Design the slide between a screw-driven carriage and its aluminium rail, in a machine that bends a patient's leg for hours at 9 mm/s. There is one each side; sizes are from the rail's middle.

- The carriage has a wing each side, 8 mm thick and 74 mm long, with its tip at 38 mm. The carriage body ends at 26 mm.
- The rail's groove is 14 mm high. Its ribs begin at 30 mm and its side wall is at 41.5 mm.
- The carriage is pushed with up to 690 N at a pivot 48.7 mm above the wing, which tips it lengthwise.
- It must run quietly, with little play and at most a little grease, and be replaceable without tools once the carriage is out.
- 3,000 a year.

The tipping moment is 690 N × 48.7 mm = 33.6 N m, shared by two pads. The wing backs the pad against the ribs only along its own 74 mm and from 30 to 38 mm, a strip 8 mm wide. The end pressures act about 49 mm apart, so each pad sees about 340 N at either end. Spread as a triangle over 37 × 8 mm, this peaks near 2.3 MPa, which is modest for HDPE at this speed. HDPE also slides quietly on aluminium.

The pad is a moulded cap over the wing. Its pocket is 74.5 × 8.35 mm and 10 mm deep, so the groove keeps it in place and no screw is needed. Walls of about 2.7 mm and a floor of 3.15 mm keep the section even for moulding. Outside it is 13.65 mm high in the 14 mm groove and stops 0.35 mm short of the side wall. Pocket and outside both taper by half a degree, so the pad leaves the mould with a constant wall.

The part in build123d (millimetres):

```python
"""Sliding pad. Its open face is z = 0, 28 mm from the rail's middle; z points to the rail's side wall, x along the rail."""

from build123d import *

RAIL_W = 88
RAIL_WALL = 2.5
GUIDE_H = 14
CARRIER_L = 56
WING_T = 8
WING_Y = 38
PRONG_L = 18
WING_L = CARRIER_L + PRONG_L
SLIDER_L, SLIDER_Y, SLIDER_PLAY = WING_L + 6, 28, 0.35
SLIDER_H = RAIL_W / 2 - RAIL_WALL - SLIDER_PLAY - SLIDER_Y


def slider_body():
    with BuildPart() as body:
        with BuildSketch():
            RectangleRounded(SLIDER_L, GUIDE_H - SLIDER_PLAY, 2)
        extrude(amount=SLIDER_H, taper=0.5)
    return body.part


with BuildPart() as pad:
    add(slider_body())
    with BuildSketch():
        Rectangle(WING_L + 0.5, WING_T + 0.35)
    extrude(amount=WING_Y - SLIDER_Y, taper=0.5, mode=Mode.SUBTRACT)

result = pad.part
```
